This is the upright at the hinged end of a manure robot's folding wing. Heights are above the floor; other sizes are from the hinge axis.

- Two wing knuckles, 26 mm in diameter, sit on the axis at 195 to 250 mm and 468 to 523 mm. They are welded to your piece.
- The blade's own knuckles, of the same diameter, sit on the axis at 138 to 193, 411 to 466 and 524 to 579 mm. They must pass freely as the wing swings 70°.
- The wing's bottom bar ends at 55 mm. A thick arm starts at 580 mm, and it alone holds the wing against turning.
- The wing's skin lies 72 mm from the axis.
- Worst load: 1,800 N on the tip's bottom corner, 896 mm out, when the robot catches a post on a wet floor.

Slurry and knocks all day. 200 a year.

The wing is pushed at the bottom but held at the top, so this bar works in torsion: 1,800 N × 0.896 m = 1.6 kN·m.

Between the knuckles and the skin there is room for a bar 57 mm wide. At 25 mm thick it sees about 180 MPa of shear, if the skin helps with nothing. S355 of that thickness yields in shear near 200 MPa. A 20 mm bar would see about 270 MPa and stay twisted.

The bar fills the height from bottom bar to arm, 525 mm, and is welded to both. Its edge stands 15 mm from the axis, which leaves 2 mm to the blade's knuckles as they pass. At the wing's own two knuckles, tabs 55 mm long and 2 mm high close that gap for the welds and also set the knuckles' height. Laser cutting gives edge and tabs in one go. The bar is powder coated with the wing.

CAD program (build123d, mm):

```python
"""Wing root bar."""

from build123d import *

KNUCKLE_D = 26
KNUCKLE_L = 55
KNUCKLE_TAB = 2
THRUST_T = 2
HINGE_Z = (138, 411)
WING_V = KNUCKLE_D / 2 + KNUCKLE_TAB
WING_Z = (45, 615)
RIB_W = 57
RIB_T = 10
ROOT_T = 25
ARM_T = 25
ARM_Z = WING_Z[1] - RIB_T - ARM_T


def rounded(corners):
    """A face through corners (x, y) or (x, y, radius)."""
    if sum(a[0] * b[1] - b[0] * a[1] for a, b in zip(corners, [*corners[1:], corners[0]])) < 0:
        corners = corners[::-1]
    with BuildSketch() as sketch:
        Polygon(*[c[:2] for c in corners], align=None)
        for x, y, radius in (c for c in corners if len(c) == 3):
            fillet(sketch.vertices().sort_by_distance((x, y, 0))[0], radius)
    return sketch.sketch


def between(xs, ys, radius=None):
    """A rectangle between two x and two y."""
    return rounded([(xs[i], ys[k], radius) if radius else (xs[i], ys[k]) for i, k in ((0, 0), (1, 0), (1, 1), (0, 1))])


RIB_V = (WING_V, WING_V + RIB_W)
UPRIGHT_Z = (WING_Z[0] + RIB_T, WING_Z[1] - RIB_T)
WING_KNUCKLE_Z = [z + KNUCKLE_L + THRUST_T for z in HINGE_Z]

with BuildPart() as bar:
    with BuildSketch():
        add(between(RIB_V, (UPRIGHT_Z[0], ARM_Z)))
        for z in WING_KNUCKLE_Z:
            add(between((WING_V - KNUCKLE_TAB, WING_V), (z, z + KNUCKLE_L)))
    extrude(amount=ROOT_T)

result = bar.part
```
